The belly of a small drone is a 1.4 mm polycarbonate skin, too soft to hang things from, and needs a reinforcement on its inner face. From the belly's centre, x across and y toward the tail, it must offer M3 fixings at (±28, -85) and (±28, -57) for a 0.25 kg camera, and at (±26, -37) and (±26, 90.5) for a 1 kg battery, both hanging below. Two circuit boards stand 6 mm above its underside, on 30.5 mm squares centred at y = 54 and y = -55. Landings double the weights. Keep clear a 30 mm square blower at y = 7, an 11 mm cable hole at (-10, -18), air slots 16 mm wide from y = 50 to 78, and 4 mm drains at (±33, -95). The flat floor measures 73 x 207 mm. We need 120 a year.

The hanging weights come to 1.25 x 9.81 x 2 = 25 N, so the plate's job is to spread point loads into the skin. One flat sheet does that. I choose 1.52 mm 5052 aluminium, laser-cut, with no bends, and glue it to the skin.

All sixteen fixings use the same 4.2 mm hole, for clinch nuts that take the hanging loads and clinched posts under the boards. The threads then need no room below the sheet. The four camera nuts set the plate's width. In a 65 mm plate they would lie 32.5 - 28 = 4.5 mm from the long edges, 0.3 mm less than an M3 clinch nut needs (4.8 mm), so the edge could bulge and the nut hold poorly. I make the plate 66 mm wide, which gives 33 - 28 = 5 mm and still fits the 73 mm floor.

The plate is 66 mm wide and 204 mm long, with its last 6 mm at each end narrowed to 36 mm. It stays on the flat floor, clear of the curved edges. A 44 x 52 mm window frees the blower and the cable hole. An 18 x 46 mm slot at y = 60 clears the air slots, and a similar one at y = -58 saves weight between the front board's posts. Round cuts of 6 mm radius more than clear the drains.

CAD program (build123d, mm):

```python
"""Belly doubler."""

from build123d import *

DRAINS, DRAIN_D = [(x, -95) for x in (-33, 33)], 4
SHEET = 1.52
DOUBLER_W = 66  # leaves 5 mm from the camera nuts' centres to the edge; they need 4.8
DOUBLER_L = 204
CLINCH_HOLE = 4.2
STACK = 30.5  # the usual square of M3 holes in flight boards
STACK_HOLES = [(x * STACK / 2, y * STACK / 2) for x in (-1, 1) for y in (-1, 1)]
POWER_Y = 54
RADIO_Y = -55
STANDOFFS = [(x, y) for x in (-28, 28) for y in (-85, -57)]
HOOPS_Y = (-37, 90.5)
HOOP_SCREW_X = 26
HOOP_SCREWS = [(x, y) for y in HOOPS_Y for x in (-HOOP_SCREW_X, HOOP_SCREW_X)]
POSTS = [(x, y + at) for at in (POWER_Y, RADIO_Y) for x, y in STACK_HOLES]

with BuildPart() as plate:
    with BuildSketch():
        RectangleRounded(DOUBLER_W, DOUBLER_L - 12, 6)
        RectangleRounded(DOUBLER_W - 30, DOUBLER_L, 4)
        with Locations(*DRAINS):
            Circle(DRAIN_D + 2, mode=Mode.SUBTRACT)
        with Locations(*STANDOFFS, *HOOP_SCREWS, *POSTS):
            Circle(CLINCH_HOLE / 2, mode=Mode.SUBTRACT)
        RectangleRounded(44, 52, 8, mode=Mode.SUBTRACT)
        with Locations((0, POWER_Y + 6), (0, RADIO_Y - 3)):
            SlotOverall(46, 18, rotation=90, mode=Mode.SUBTRACT)
    extrude(amount=SHEET)

result = plate.part
```
